In a robot's shoulder, fifteen leads and air tubes, 3 to 5 mm thick, run beside a motor and through a fixed steel tube. The motor and leads turn 231° inside the tube. Design the piece that keeps the leads from rubbing on the tube and from touching the hot brake.

Datum: the joint's axis is Z, and Z = 0 is at the ends of three posts.
- Posts: M3 threads on a 90 mm circle, at 15°, 165° and 270° from X. They turn with the motor.
- Tube: bore 102 mm, from Z = 0 to 40, with an edge at each end.
- Brake: 70 mm diameter, Z = −2 to 38. A plug on its +X side reaches 43 mm from the axis.
- The leads pass along Z on the +Y side, in two layers, and are slipped in sideways.
- The motor's own two leads, 6 and 3.5 mm thick, also come in through the tube, to plugs on the motor's +X side.
- Load: the leads' weight and stiffness, a few newtons.
- Dry, greasy, up to 65 °C.
- 1,000 a year.

The leads turn with the motor, so the guide does too, and only its smooth outside faces the steel. A thin ring lines the tube. Its outer radius is 50.4 mm in a 51 mm bore, and it runs from Z = −3 to 41.5, past both edges.

A flat wall stands 36.3 mm from the axis, 1.3 mm clear of the brake. Between it and the ring the space is 10 mm deep at the middle, enough for two layers. The wall joins the ring at one end only. Its other end stops at X = 20, which leaves the way in for the leads and room for the motor's own two. Held like this, the wall is limp: warm PA6 has a modulus of about 600 MPa, and 3 N spread over the free 51 mm would bend it by 2.6 mm at X = 0, twice its gap. It then leans on the brake. Both turn together, so nothing rubs, and the wall still keeps the leads off. Three lugs, 3 mm thick, take the M3 screws.

Ring, wall and lugs in one piece would be slow to mill, and 1,000 a year can carry a small mould. PA6 is tough, slides well on greasy leads and stands 65 °C. Where the wall leans on the brake it gets hotter, so order a heat-stabilised grade, which stands 100 °C for years. Ring and wall are 2 mm thick at the root and taper by 0.5° a side to leave the mould.

The part in CadQuery (millimetres):

```python
"""Shoulder cable guide. Turns with the motor and lines the fixed tube. The leads lie between the liner and a flat shield, which keeps them off the brake;
they go in past the shield's free end. The posts end at z = 44, where the lugs stand on them, and the liner runs from z = 41 to 85.5"""

import math
import cadquery as cq


def polar(r, degrees):
    return r * math.cos(math.radians(degrees)), r * math.sin(math.radians(degrees))


def tan(degrees):
    return math.tan(math.radians(degrees))


r, wall, draft = 50.4, 2, 0.5
low, seat, top = 41, 44, 85.5
screw_r, screw_angles, screw_hole = 45, (15, -90, 165), 3.4
lug, thick = 7.2, 3
shield, shield_end, shield_top = 36.3, 20, 82
inner, lean = r - wall, (top - seat) * tan(draft)

part = (
    cq.Workplane("XY", origin=(shield_end - r, shield + wall / 2, seat))
    .placeSketch(cq.Sketch().rect(2 * r, wall).vertices().fillet(0.8))
    .extrude(shield_top - seat, taper=draft)
    .faces(">Z").edges().fillet(0.4)
)

for angle in screw_angles:
    part = part.union(
        cq.Workplane("XY", origin=(*polar(1.1 * screw_r, angle), seat))
        .slot2D(0.2 * screw_r + lug, lug, angle)
        .extrude(thick)
    )
part = part.cut(
    cq.Workplane("XY", origin=(0, 0, seat))
    .pushPoints([polar(screw_r, angle) for angle in screw_angles])
    .circle(screw_hole / 2)
    .extrude(thick)
)
part = part.intersect(cq.Workplane("XY", origin=(0, 0, low)).circle(r - wall / 2).extrude(top - low))

liner = (
    cq.Workplane("XZ")
    .polyline([(inner, low), (r, low), (r - lean, top), (inner + lean, top), (inner, seat)])
    .close()
    .revolve(360, (0, 0), (0, 1))
    .faces(">Z").edges("%CIRCLE").fillet(0.5)
    .faces("<Z").edges(cq.selectors.RadiusNthSelector(0)).fillet(0.8)
)

result = part.union(liner)
```
